- Upper support for the two folding blades of a drone propeller; a hub plate supports them from below.
- Datum: motor shaft axis, z = 0 on the hub's top face.
- Two round posts, 6 mm across and 12 mm high, stand at x = ±15, each with an M3 screw through it.
- Two blade pivot bushes, 11.96 mm across, stand at x = ±35 and must be held with at most 0.05 mm of play. Each has an 18 mm flange on top.
- Under the part at each pivot, a 20 mm wave washer presses upward with 100 N.
- Four M4 screws with 7 mm heads hold the hub, at x and y = ±11. A key should reach them with everything fitted.
- At 4,750 rpm each blade pulls outward with 2.5 kN, shared with the hub.
- Rain and spray.
- 3,200 a year.

The two blades pull against each other, so the part is a flat tie in tension. I cut it by laser from 3.04 mm 7075 sheet and ream the bush holes to 12 mm afterwards, since a laser hole isn't true enough for a pivot.

The ends are 24 mm wide, which gives the 20 mm wave washers a full seat. Between the posts the strap narrows to 13 mm, and that leaves the heads of the hub screws free for a key.

The weakest section is at the post holes: (13 - 3.4) x 3.04 = 29 mm². Half of the pull gives 43 MPa there. If the hub took nothing, it would be 86 MPa, still low for 7075. The strap is the same turned end for end, which helps balance. It is anodised against spray.

The model, in CadQuery:

```python
"""Hub strap. z = 0 is its underside, which lies 12 mm above the hub's top face."""

import cadquery as cq

CLEAR = {3: 3.4, 4: 4.5, 5: 5.5}  # ISO 273 clearance holes
SIDES = (-1, 1)

PIVOT_R = 35
PIVOT_D = 12
STRAP_T = 3.04
POST_R = 15
drilled = True

half = [(18, -6.5), (27, -12), (47, -12), (47, 12), (27, 12), (18, 6.5)]
strap = (
    cq.Workplane("XY")
    .polyline(half + [(-x, y) for x, y in reversed(half)])
    .close()
    .extrude(STRAP_T)
)

# corner radii, by the corners' distance from the middle
for corner_x, radius in ((18, 8), (27, 10), (47, 11.5)):
    strap = (
        strap.edges("|Z")
        .filter(lambda e: abs(abs(e.Center().x) - corner_x) < 0.01)
        .fillet(radius)
    )

strap = (
    strap.faces(">Z")
    .workplane(origin=(0, 0, 0))
    .pushPoints([(side * PIVOT_R, 0) for side in SIDES])
    .hole(PIVOT_D if drilled else PIVOT_D - 1)
    .faces(">Z")
    .workplane(origin=(0, 0, 0))
    .pushPoints([(side * POST_R, 0) for side in SIDES])
    .hole(CLEAR[3])
)

result = strap
```
